We need 500 stiffeners a year for the underside of a 1.6 mm circuit board, where 874 spring contacts with 0.33 mm of working stroke press down from a socket above with up to 0.142 N each, 124 N in all. From the socket's centre, M2.5 screws pass at (±28.5, ±7.8) mm into threads 4 mm deep, open at the top with free room above, which start 1.85 mm above the stiffener, beyond the board and two 0.125 mm films; capacitors under the 25 x 24 mm package need 1.2 mm of room below the board. The board's underside is 10 mm above a tray, the socket runs at 125 °C, and the rest of the card takes about 250 g of the 400 g allowed.

Bow takes stroke from the contacts, so stiffness decides. A 43 mm strip of board alone would bow 124 x 57³ / (48 x 20,000 x 14.7) = 1.6 mm. A 4 mm plate of 304 stainless, 64.5 x 43 mm, bows 124 x 57³ / (48 x 193,000 x 147) = 0.02 mm, even at its thinned middle. It weighs about 80 g.

The outline is laser-cut from sheet; the relief and counterbores are milled. The relief is 28 x 27 mm and 1.2 mm deep. I keep it close to the capacitors, because the board must span it alone. Its 3.5 mm corners suit a 6 mm cutter, and 8 mm of full thickness remains along each long side.

The counterbores are 2.6 mm deep and leave 1.4 mm under the heads. An M2.5 x 8 screw then fills the 4 mm thread; from the plain face it would reach only 2.2 mm into it.

The model, in OpenSCAD:

```openscad
// Backing plate, drawn upside down: z = 0 is the face towards the board, z = 4 the face towards the tray.
// The origin is on the socket's centre.

$fn = 96;

function four(x, y) = [[x, y], [-x, y], [-x, -y], [x, -y]];

backing = [64.5, 43];
backing_t = 4;
backing_r = 3.5;
edge_break = 0.3;
relief = [28, 27];
relief_depth = 1.2;
socket_screws = four(28.5, 7.8);
socket_screw_hole = 2.9;
head_bore = 5.2;
head_depth = 2.6;

eps = 0.01;

module rectangle_rounded(size, r) {
    offset(r = r)
        square([size[0] - 2 * r, size[1] - 2 * r], center = true);
}

// Rounded plate with its top edge chamfered
module blank() {
    hull()
        for (p = four(backing[0] / 2 - backing_r, backing[1] / 2 - backing_r))
            translate(p) {
                cylinder(r = backing_r, h = backing_t - edge_break);
                translate([0, 0, backing_t - edge_break])
                    cylinder(r1 = backing_r, r2 = backing_r - edge_break, h = edge_break);
            }
}

module counterbore_hole() {
    translate([0, 0, -eps])
        cylinder(d = socket_screw_hole, h = backing_t + 2 * eps);
    translate([0, 0, backing_t - head_depth])
        cylinder(d = head_bore, h = head_depth + eps);
}

difference() {
    blank();

    // room for the capacitors under the chip
    translate([0, 0, -eps])
        linear_extrude(relief_depth + eps)
            rectangle_rounded(relief, backing_r);

    for (p = socket_screws)
        translate(p)
            counterbore_hole();
}
```
